Each rear post of the rover's frame meets a sloping tube just below the equipment deck. I need the piece that joins post, slope and deck.

Measure from the post's axis, at the post's top end. The post is 16 mm square tube with a level cross hole, 4.5 mm, 10 mm below its end. The sloping tube, also 16 mm square, comes up from behind at 25°. Its end is centred 6.6 mm ahead and 19.5 mm up, and it has a level cross hole 10 mm from that end. The deck's underside is 54 mm up, and an M4 screw comes down through it on the post's axis, reaching 8 mm below the deck. That screw is undone often.

The battery's face is 12.2 mm ahead of the axis. When it is lifted by hand to slide out sideways, its top can rise to 9 mm below the datum, and it must pass freely. Allow 70 N, up or down, from the deck. Weather: sun, dust and dew. Make two a year.

The battery decides the shape. A 28 mm square body centred on the post would stand 14 mm ahead and foul it, so I cut the front flat at 11.5 mm. That leaves about 0.7 mm to the battery and a 3.3 mm wall in front of the post. The wall thins to about 1.4 mm at the sloping socket's lower front corner, where the load is small.

The body is 75 mm tall and reaches 21 mm down over the post. The sloping socket opens through the back face, and about 3.2 mm of plastic separates it from the post's top. A level M4 bolt with a captive nut holds each tube.

Threads cut in plastic wear when a screw is undone often, so the top has a 5.6 mm hole, 9.6 mm deep, for a heat-set M4 insert. ASA suits the sun. Printed upside down, the deck's seat comes out flat on the bed and the insert's hole is upright and round.

CAD program (build123d, mm):

```python
"""Post head. The origin is on the post's axis at the head's lower end, 21 mm below the post's top end; X points ahead, Z up."""

import math
from build123d import *

TUBE = 16
SOCKET = TUBE + 0.4  # slides on the tube
JOINT, JOINT_ROUND = 28, 7  # section of a joint
LEAD_IN = 0.6
M4_HOLE = 4.5
NUT_POCKET, NUT_SINK = 7.3, 2.4  # captive M4 locknut
INSERT = {3: (4, 6), 4: (5.6, 8.1), 6: (8, 6.8)}  # heat-set inserts: hole and length
FRAME_Z = 205
DIAGONAL, DIAGONAL_X = 25, 47  # slope, and where its centre line crosses the height FRAME_Z
DIAGONAL_STOP = 46
DIAGONAL_LENGTH = 310
POST_X = 363
POST_FRONT = 11.5
POST_BOLTS_Z = (226, 326)
POST_TOP_Z = 336
HEAD_Z = 315
DIAGONAL_END_BOLT = 10
DECK_Z = 390
MAX = (Align.CENTER, Align.CENTER, Align.MAX)
X, Y, Z = Vector(1, 0, 0), Vector(0, 1, 0), Vector(0, 0, 1)
O = Vector(0, 0, 0)


def rising(angle):
    """Unit vector in the side view."""
    return Vector(math.cos(math.radians(angle)), 0, math.sin(math.radians(angle)))


def facing(origin, way):
    """The plane at origin that looks along way, upright or level."""
    return Plane(origin, Z.cross(way) if abs(way.Z) < 0.99 else X, way)


def seat(origin, way):
    """The place of a screw, nut or washer whose own z points along way."""
    return Location(facing(Vector(origin), way))


def through(centre, way, width=JOINT):
    """The place of a bolt's head on a joint of that width."""
    return seat(centre + way * width / 2, way)


def behind(place, grip):
    """The place of the nut on a bolt."""
    return place * Pos(0, 0, -grip) * Rot(180, 0, 0)


UP_DIAGONAL = rising(DIAGONAL)
DIAGONAL_END = Vector(DIAGONAL_X, 0, FRAME_Z) + UP_DIAGONAL * (DIAGONAL_STOP + DIAGONAL_LENGTH)
HEAD_DIAGONAL_END = DIAGONAL_END - Vector(POST_X, 0, HEAD_Z)
POST_HEAD_BOLTS = [through(Z * (POST_BOLTS_Z[1] - HEAD_Z), -Y), through(HEAD_DIAGONAL_END - UP_DIAGONAL * DIAGONAL_END_BOLT, -Y)]


def square(plane, size, radius=0):
    with BuildSketch(plane) as section:
        RectangleRounded(size, size, radius) if radius else Rectangle(size, size)
    return section.sketch


def hexagon(plane, flats):
    with BuildSketch(plane) as section:
        RegularPolygon(flats / 2, 6, major_radius=False)
    return section.sketch


def sleeve(start, way, length, size=JOINT, radius=JOINT_ROUND):
    """The rounded body round a tube."""
    extrude(square(facing(start, way), size, radius), amount=length, dir=way)


def socket(mouth, way, depth, size=SOCKET, both_ends=False):
    """The square room for a tube, with its lead-in."""
    extrude(square(facing(mouth, way), size), amount=depth, dir=way, mode=Mode.SUBTRACT)
    for start, inward in [(mouth, way), (mouth + way * depth, -way)][: 1 + both_ends]:
        loft([square(facing(start, inward), size + 2 * LEAD_IN), square(facing(start + inward * LEAD_IN, inward), size)], ruled=True, mode=Mode.SUBTRACT)


def bore(place, d, depth):
    """A flat-bottomed hole under a seat."""
    with Locations(place):
        Cylinder(d / 2, depth, align=MAX, mode=Mode.SUBTRACT)


def bolt_holes(places, width=JOINT):
    """M4 clearance holes, each with the pocket for its nut."""
    for place in places:
        bore(place, M4_HOLE, width)
        extrude(hexagon(Plane(behind(place, width - NUT_SINK)), NUT_POCKET), amount=NUT_SINK, mode=Mode.SUBTRACT)


def insert_hole(place, d):
    hole, length = INSERT[d]
    bore(place, hole, length + 1.5)


height = DECK_Z - HEAD_Z
with BuildPart() as joint:
    sleeve(O, Z, height)
    split(bisect_by=Plane.YZ.offset(POST_FRONT), keep=Keep.BOTTOM)  # the battery lifts past it
    socket(O, Z, POST_TOP_Z - HEAD_Z)
    socket(HEAD_DIAGONAL_END - UP_DIAGONAL * JOINT, UP_DIAGONAL, JOINT)
    bolt_holes(POST_HEAD_BOLTS)
    insert_hole(Pos(0, 0, height), 4)

result = joint.part
```
